At each end of a toy's three-cell AA battery row, one plate brings the current out. The same plate serves a plus pole directly and, at the other end, a minus pole through a soldered coil spring of 3.8 mm inside diameter.

Datum is the bay's floor. The cell's axis is 7.3 mm above it and the door closes at 15.1 mm. The plate slides into a 0.65 mm gap between the end wall and plastic ribs 1 mm thick. Sideways there is 6.8 mm from the cell's axis to a dividing rib and 7.5 mm to the side wall, whose corner with the floor has a 5 mm radius. The floor is 1.3 mm thick, with a slot of 3.6 x 1 mm under the cell's axis.

A plus nub is at least 1 mm high and must connect; the flat end of a reversed cell must not. A wire 1.1 mm thick is soldered on behind the floor. Current reaches 0.7 A. 200,000 a year.

The plate must fit a 0.65 mm gap, take solder and touch a plus nub but not a flat cell end. I stamp it from 0.5 mm DC01 steel and nickel it, for clean contact and against rust.

It is 13.5 mm wide and 14.9 mm high, just under the door. Bevels of 4 x 3 mm at the floor end clear the bay's corner radius.

The key feature is an embossed pip on the cell's axis, 0.7 mm high and 2.2 mm across at its tip. With the plate against the wall it ends 1.2 mm out, while the ribs reach 1.65 mm. A flat cell end rests on the ribs and stays clear of the pip; a 1 mm nub gets through. The plate has 0.15 mm of play in its gap, and when it lies against the ribs a pip 1 mm high would end level with them, 1.65 mm out: a reversed cell could connect. At 0.7 mm the pip ends 1.35 mm out at most, 0.3 mm short of a flat end, and a 1 mm nub, which can reach to 0.65 mm from the wall, still meets it. At the minus end the pip's 3.6 mm foot centres the spring.

A tag 3.4 mm wide and 5 mm long passes through the floor's slot. Its 1.5 mm hole holds the wire for soldering, about 2 mm behind the floor.

The model, in build123d:

```python
"""End contact. y = 0 is its edge at the door, and the bay's floor lies at y = 14.9.
CELL_Z and BAY_FLOOR are heights in the whole toy; only their difference, 7.3, counts here."""

from build123d import *

CELL_PITCH = 14.8
CELL_Z = 10
BAY_FLOOR = 17.3
CONTACT_T = 0.5
CONTACT_HEIGHT = 14.9
CONTACT_TAG = (3.4, 5)
CONTACT_HOLE = 1.5
PIP_D = 2.2
PIP_HEIGHT = 0.7  # with the plate against the ribs, the pip still ends 0.3 behind their faces


def contact_outline(cells, long):
    """A contact in the flat, with a tag that long; its y runs from the door to the floor of the bay."""
    half, tag, high = (cells * CELL_PITCH - 1.3) / 2, CONTACT_TAG[0], CONTACT_HEIGHT
    top = [(tag / 2, high), (tag / 2, high + long), (-tag / 2, high + long), (-tag / 2, high)]
    return [(-half, 0), (half, 0), (half, high - 3), (half - 4, high), *top, (4 - half, high), (-half, high - 3)]


def contact_holes(cells):
    return [(0, CONTACT_HEIGHT + CONTACT_TAG[1] - 1.8)] if cells == 1 else [(0, CONTACT_HEIGHT / 2)]


def contact_pips(cells):
    """One on each cell's axis: it meets the plus pole, or centres the spring."""
    return [((k - (cells - 1) / 2) * CELL_PITCH, CELL_Z - BAY_FLOOR + CONTACT_HEIGHT) for k in range(cells)]


cells = 1
long = CONTACT_TAG[1]

with BuildPart() as strip:
    with BuildSketch():
        Polygon(*contact_outline(cells, long), align=None)
        with Locations(contact_holes(cells)):
            Circle(CONTACT_HOLE / 2, mode=Mode.SUBTRACT)
    extrude(amount=CONTACT_T)
    for z, mode in ((CONTACT_T, Mode.ADD), (0, Mode.SUBTRACT)):
        with Locations([(*at, z) for at in contact_pips(cells)]):
            Cone(PIP_D / 2 + PIP_HEIGHT, PIP_D / 2, PIP_HEIGHT, align=(Align.CENTER, Align.CENTER, Align.MIN), mode=mode)

result = strip.part
```
